Floor plate of a small wooden toy car; everything else is fixed to it. Sizes in mm from the middle of its top face, x forward, y left.
- Above: two upright walls, 93 long and 3 thick, with glued tabs 15 long and 3 deep at (±25, ±13.5).
- Below: a motor drive with a key 10 × 3, 1.5 high, at (−6, 1.2), and screws at (−43.3, −10), (−6, −10), (−39, 12.4), (−6, 12.4).
- Below: an axle bracket, screws at x 22.5 and 30.5, y ±8.5.
- Above: a cell tray, 3 mm pegs 1.5 long at (−41.5, 0) and (9, −4.5), screws at (−30, 0) and (19, 1.5).
- Every screw is a 2 × 4 tapping screw through a 1.2 mm foot.
- A plug 4.5 × 3.4 passes at (9.5, 8.9).
- Loads: 60 N sideways on the key, 13 N pull on a drive screw.
- Tyres begin at y ±24. Dry rooms. 20,000 a year.

The screws settle the thickness: 4 mm less the 1.2 mm foot leaves 2.8 mm of thread, which 3 mm plywood takes without a point coming through. The wall tabs then end flush underneath.

Everything else is a flat outline with holes, so I laser-cut it and drill the 1.5 mm screw pilots. The wall slots are 15.3 × 3.2 mm: 0.3 mm of end play, and 0.2 mm across for glue. The key's slot has the same allowances. The 60 N side load presses on its edge with 60/(10 × 1.5) = 4 MPa, so the screws needn't locate the drive.

The peg holes are 3.15 mm, and the plug's window is 6 × 4.2 mm with rounded corners. At 37 mm wide the plate keeps 3.4 mm of wood outside the wall slots and stays 5.5 mm clear of the tyres. It is 93 mm long, like the walls, with 4 mm corners.

CAD program (FreeCAD, mm):

```python
"""Base. z runs up from its underside, so the top face is at z = 3."""

import FreeCAD as App
import Part
from FreeCAD import Vector

PLY = 3
BODY_LENGTH = 93
BASE_WIDTH = 37
BASE_CORNER = 4
TUNNEL_WIDTH = 24
WALL_Y = (TUNNEL_WIDTH + PLY) / 2
WALL_TAB_X = (-25, 25)
WALL_TAB_LENGTH = 15
TAB_END_PLAY, TAB_GLUE_GAP = 0.3, 0.2
WOOD_PILOT, PEG_HOLE_PLAY = 1.5, 0.15
PLUG_WINDOW_AT, PLUG_WINDOW = (9.5, 8.9), (6, 4.2)
REAR_X = -25
FRONT_X = 26.5
CASE_Y = 1.2
EAR_SCREW = 11.2
CASE_EARS = (-18.3, 19)
COVER_EARS = (-14, 19)
KEY_X = 19
KEY_LENGTH = 10
BRACKET_SCREWS = [(x * 4, y * 8.5) for x in (-1, 1) for y in (-1, 1)]  # ahead of and behind the axle, where a driver passes it
HOLDER_SCREWS = [(-30, 0), (19, 1.5)]
HOLDER_PEGS = [(-41.5, 0), (9, -4.5)]
HOLDER_PEG_D = 3


def base_pilots():
    """For the drive's four screws, the bracket's four and the cell tray's two."""
    ears = [(REAR_X + x, CASE_Y + side * EAR_SCREW) for side, places in ((-1, CASE_EARS), (1, COVER_EARS)) for x in places]
    return ears + [(FRONT_X + x, y) for x, y in BRACKET_SCREWS] + HOLDER_SCREWS


def block(x, y, length, width, corner=0):
    """A block as thick as the ply, centred on x, y, with its upright edges rounded."""
    box = Part.makeBox(length, width, PLY, Vector(x - length / 2, y - width / 2, 0))
    if corner:
        upright = [e for e in box.Edges if abs(e.Vertexes[0].Z - e.Vertexes[1].Z) > PLY / 2]
        box = box.makeFillet(corner, upright)
    return box


base = block(0, 0, BODY_LENGTH, BASE_WIDTH, BASE_CORNER)

cuts = [block(x, side * WALL_Y, WALL_TAB_LENGTH + TAB_END_PLAY, PLY + TAB_GLUE_GAP) for x in WALL_TAB_X for side in (-1, 1)]
cuts.append(block(REAR_X + KEY_X, CASE_Y, KEY_LENGTH + TAB_END_PLAY, PLY + TAB_GLUE_GAP))
cuts += [Part.makeCylinder((HOLDER_PEG_D + PEG_HOLE_PLAY) / 2, PLY, Vector(x, y, 0)) for x, y in HOLDER_PEGS]
cuts.append(block(*PLUG_WINDOW_AT, *PLUG_WINDOW, 0.8))
cuts += [Part.makeCylinder(WOOD_PILOT / 2, PLY, Vector(x, y, 0)) for x, y in base_pilots()]

result = base.cut(cuts)
Part.show(result)
```
